- Hidden underside of a wheelchair cushion's cover. The foam must come out for washing.
- Datum: middle of the rear edge.
- The cover's sides are sewn to it all round, on a 400 × 400 mm outline with 25 mm corners.
- Takes a 330 mm zip whose visible width is 6 mm.
- Rests on five 50 mm straps that run across, at 47, 99, 182, 275 and 331 mm from the rear edge; hook-and-loop tape holds it to them.
- The sitter's legs touch the front edge.
- 300 a year.

This is a flat piece of fabric, 1 mm thick, cut to the cover's outline with its 25 mm corners. The only real question is where the zip goes.

At the front it would lie near the sitter's legs. Across the middle it would cross the straps' tape or lie under the load. The first strap's rear edge is 47 − 25 = 22 mm from the cloth's rear edge, so there is a free strip behind it. I put the zip's middle 13 mm from the edge. That leaves 10 mm for the seam and 6 mm to the strap.

The opening is 330 × 6 mm with round ends and runs across the seat. It nearly fills the 350 mm of straight edge between the corners, so the foam has the widest way out. Outline and opening are cut in one stroke, which keeps the zip parallel to the seam.

The model, in CadQuery:

```python
"""Seat cloth. The origin is the cloth's middle, on the face that rests on the straps; x points to the front, so the rear edge lies at x = -200."""

import cadquery as cq

CLOTH_T = 1
ZIP_L, ZIP_W, ZIP_INSET = 330, 6, 13  # the zip's opening, and how far its middle lies from the rear edge
SEAT_CUSHION = (400, 400, 50)
SEAT_CORNER = 25
SEAT_ZIP = (ZIP_INSET - SEAT_CUSHION[0] / 2, 0)


def cloth(length, width, corner, zip_at):
    """The hidden side of a cover; the foam comes out through its zip."""
    zip_opening = cq.Workplane("XY").center(*zip_at).slot2D(ZIP_L, ZIP_W, 90).extrude(CLOTH_T)
    return (
        cq.Workplane("XY")
        .rect(length, width)
        .extrude(CLOTH_T)
        .edges("|Z")
        .fillet(corner)
        .cut(zip_opening)
    )


def make_seat_cloth():
    return cloth(*SEAT_CUSHION[:2], SEAT_CORNER, SEAT_ZIP)


result = make_seat_cloth()
```
